An upright rod keeps a robot's wrist level. Its foot pivots on a pin in the turret, and this piece joins the rod's tube to the bearing there.

- Bearing: spherical plain bearing GE20, Ø35 outside, outer ring 12 mm wide, inner ring 16 mm wide on an Ø20 pin.
- Tube: Ø20 × 4 mm, ending 19 mm from the bearing's centre.
- Fixed faces stand 13 mm from the bearing's centre on one side and 12 mm on the other; the rod must swing between them.
- Force along the tube: 2 kN, push and pull, at every pick.
- The bearing must not creep out sideways and has to be replaceable.
- Dusty indoor cell. One for each robot, 300 robots a year.

The tube is welded on, so the eye is S355, turned from bar as a disc of Ø54 × 22 mm. That leaves 1 to 2 mm to the fixed face on each side.

The bearing is pressed in from one face against a 5 mm shoulder with an Ø29 opening. A circlip in an Ø37 groove then shuts it in from behind. So a press fit and a positive stop both hold it, and a worn bearing can be pressed out.

The tube stands in a milled socket of Ø20.1 with its floor 19 mm from the centre. That leaves only 1.5 mm over the bearing's seat, and 0.5 mm at the circlip's groove. The tube's wall backs part of this thin place, but nothing does over the tube's Ø12 bore. The weld round the socket carries the pull, and this is the spot to watch.

Welding would distort so thin a wall, so the bearing's seat is bored to size afterwards.

The part in FreeCAD (millimetres):

```python
"""Lower tie eye."""

import FreeCAD as App
import Part
from FreeCAD import Vector

UP = Vector(0, 0, 1)
REAR = Vector(1, 0, 0)
STOCK = 3
LEAD_IN = 0.5
TIGHT = 0.012


def broken(profile, size=LEAD_IN):
    """A counter-clockwise (diameter, z) profile with its square outside corners chamfered."""
    points, out = [Vector(d / 2, z, 0) for d, z in profile], []
    for k, p in enumerate(points):
        a, b = p - points[k - 1], points[(k + 1) % len(points)] - p
        long_enough = min(a.Length, b.Length) > 2 * size
        a.normalize()
        b.normalize()
        square = p.x > 0 and long_enough and a.cross(b).z > 0.99
        out += [p - a * size, p + b * size] if square else [p]
    return [(2 * p.x, p.y) for p in out]


GE20_OD = 35
GE20_RING = 12

UPRIGHT_TIE_D = 20
UPRIGHT_TIE_SOCKET = 19  # from an eye's centre to the tube's end
LOWER_EYE_SEAT_D = GE20_OD - TIGHT
LOWER_EYE = broken([
    (29, -11),
    (54, -11),
    (54, 11),
    (LOWER_EYE_SEAT_D, 11),
    (LOWER_EYE_SEAT_D, -GE20_RING / 2),
    (29, -GE20_RING / 2),
])
CIRCLIP_GROOVE = (37, GE20_RING / 2, GE20_RING / 2 + 1.6)


def revolved(profile):
    points = [Vector(d / 2, 0, z) for d, z in profile]
    face = Part.Face(Part.makePolygon(points + points[:1]))
    return face.revolve(Vector(0, 0, 0), UP, 360)


def tube_socket():
    depth, over = 5, STOCK + 2
    return Part.makeCylinder((UPRIGHT_TIE_D + 0.1) / 2, depth + over, Vector(UPRIGHT_TIE_SOCKET, 0, 0), REAR)


def make_lower_tie_eye():
    eye = revolved(LOWER_EYE).cut(tube_socket())
    od, z0, z1 = CIRCLIP_GROOVE
    return eye.cut(Part.makeCylinder(od / 2, z1 - z0, Vector(0, 0, z0)))


result = make_lower_tie_eye()
Part.show(result)
```
